Under the right side of a desk riser's 9 mm board, this piece connects the board to two lifting arms. Positions are from the middle of the board's underside. M5 countersunk screws come down through the board 178 mm to the right, 92 mm ahead and 92 mm behind. The arms' parts bear on a vertical plane 218.75 mm to the right. On that plane are two M8 pivot bolts, 48 mm back and 36 mm down, and 168 mm back and 73 mm down; a 7.9 mm stop-pin spigot, 74 mm back and 52 mm down; and an M6 bolt, 95 mm ahead and 29 mm down. With the riser folded, a rubber bumper 9 mm long waits 136 mm back and 89.8 mm down, and takes 210 N. The rear pivot can carry 610 N, and the front one 1,400 N while the riser is locked. The board ends 200 mm back, and 20,000 pieces are needed yearly.

Screws from above and bolts from the side call for an angle: a flange against the board and a web on the given plane. I blank and bend it in a progressive die from 2.5 mm S235, with a 2.5 mm inside radius, and powder coat it. At the front pivot's hole, 1,400 N on 8.2 x 2.5 mm is only 68 MPa.

The flange is 56 mm wide, which puts the board screws 15 mm from its edge. Behind the rear screw it tapers to 20 mm.

The web follows its bolts. It is 38 mm deep at the front, 68 mm around the front pivot and stop pin, and drops to a heel 89.8 mm deep at the back. The heel leaves nearly 13 mm of metal under the rear pivot's hole, and its flat lower edge lands on the bumper, so no separate foot is needed there.

The bracket ends 191 mm back, inside the board's edge.

The part in CadQuery (millimetres):

```python
"""Right bracket. An angle under the top; its deep heel lands on a bumper when folded.

x counts from the web's outer face, 218.75 mm right of the board's middle; y (back) and z (up) count from the middle of the board's underside.
"""

from math import cos, radians, sin, sqrt
import cadquery as cq

FIX_X, FIX_Y = 178, 92
M5_HOLE = 5.5
M6_HOLE = 6.6
M8_HOLE = 8.2
FRONT_PIVOT, REAR_PIVOT = cq.Vector(-148, 65), cq.Vector(-28, 28)
TOP_FRONT_PIVOT = cq.Vector(48, -36)
TOP_REAR_PIVOT = TOP_FRONT_PIVOT + REAR_PIVOT - FRONT_PIVOT
POSE = 49
FOLDED, STEPS = 6.8, (32, POSE, 66, 83)
HIGHEST = STEPS[-1] + 0.3  # the arm meets the stop pin 0.3 degrees past its top step
ARM_L = 298
ARM_T = 5
JOG = 7
NOSE_ANGLE = 55
BUSH_WALL = 1
END_PLAY = 0.25
DISC_FITTED = 1
SHIM_T = 1
FRICTION_T = 1.5
BRAKE_L = DISC_FITTED + SHIM_T + BUSH_WALL + ARM_T + FRICTION_T
FOOT_T = 3
BAR_W = 40
BASE_BAR_AT = cq.Vector(236, 25)
BUMPER_T = 1.5
BUMPER_Z = BASE_BAR_AT.y + BAR_W / 2
PLATE_T, FLANGE_W, BRACKET_FRONT, BRACKET_BACK = 2.5, 56, -108, 191
HEEL_DEPTH = FRONT_PIVOT.y + ARM_L * sin(radians(FOLDED)) - TOP_FRONT_PIVOT.y - BUMPER_Z - BUMPER_T
BRACKET_EDGE = ((BRACKET_FRONT, -38, 3), (-45, -38, 20), (30, -68, 20), (105, -68, 5), (124, -HEEL_DEPTH, 8), (BRACKET_BACK, -HEEL_DEPTH, 15))
FOOT_X = 245
ARM_X = FOOT_X - FOOT_T - END_PLAY - BUSH_WALL
ARM_TOP_X = ARM_X - 2 * JOG
LOCK_X = ARM_TOP_X + FRICTION_T
BRACKET_X = LOCK_X - BRAKE_L
FRONT_BOLT = cq.Vector(-95, -29)
STOP_D = 11
STOP_REACH = 30
STOP_ANGLE = radians(HIGHEST + NOSE_ANGLE)
STOP_AT = TOP_FRONT_PIVOT - cq.Vector(
    STOP_REACH * cos(STOP_ANGLE) - STOP_D / 2 * sin(STOP_ANGLE),
    STOP_REACH * sin(STOP_ANGLE) + STOP_D / 2 * cos(STOP_ANGLE),
)


def plate(plane, *corners):
    """A plate behind the plane from its corners, each (u, v) or (u, v, radius)."""
    body = cq.Workplane(plane).polyline([corner[:2] for corner in corners]).close().extrude(-PLATE_T)
    for u, v, radius in (corner for corner in corners if len(corner) == 3):
        middle = body.plane.toWorldCoords((u, v, -PLATE_T / 2)).toTuple()
        body = body.edges(cq.selectors.NearestToPointSelector(middle)).fillet(radius)
    return body


root = -2 * PLATE_T

flange = (
    plate("XY", (root, BRACKET_FRONT), (root, BRACKET_BACK), (-20, BRACKET_BACK, 5), (-FLANGE_W, FIX_Y + 14, 10), (-FLANGE_W, BRACKET_FRONT, 8))
    .pushPoints([(FIX_X - BRACKET_X, -FIX_Y), (FIX_X - BRACKET_X, FIX_Y)])
    .hole(M5_HOLE)
)

web = (
    plate("YZ", (BRACKET_FRONT, root), *BRACKET_EDGE, (BRACKET_BACK, root))
    .pushPoints([FRONT_BOLT.toTuple()])
    .hole(M6_HOLE)
    .pushPoints([at.toTuple() for at in (TOP_FRONT_PIVOT, STOP_AT, TOP_REAR_PIVOT)])
    .hole(M8_HOLE)
)

# quarter bend of inside radius PLATE_T
outer_mid = root + 2 * PLATE_T * sqrt(0.5)
inner_mid = root + PLATE_T * sqrt(0.5)
bend = (
    cq.Workplane("XZ", origin=(0, BRACKET_BACK, 0))
    .moveTo(root, 0)
    .threePointArc((outer_mid, outer_mid), (0, root))
    .lineTo(-PLATE_T, root)
    .threePointArc((inner_mid, inner_mid), (root, -PLATE_T))
    .close()
    .extrude(BRACKET_BACK - BRACKET_FRONT)
)

result = flange.union(bend).union(web)
```
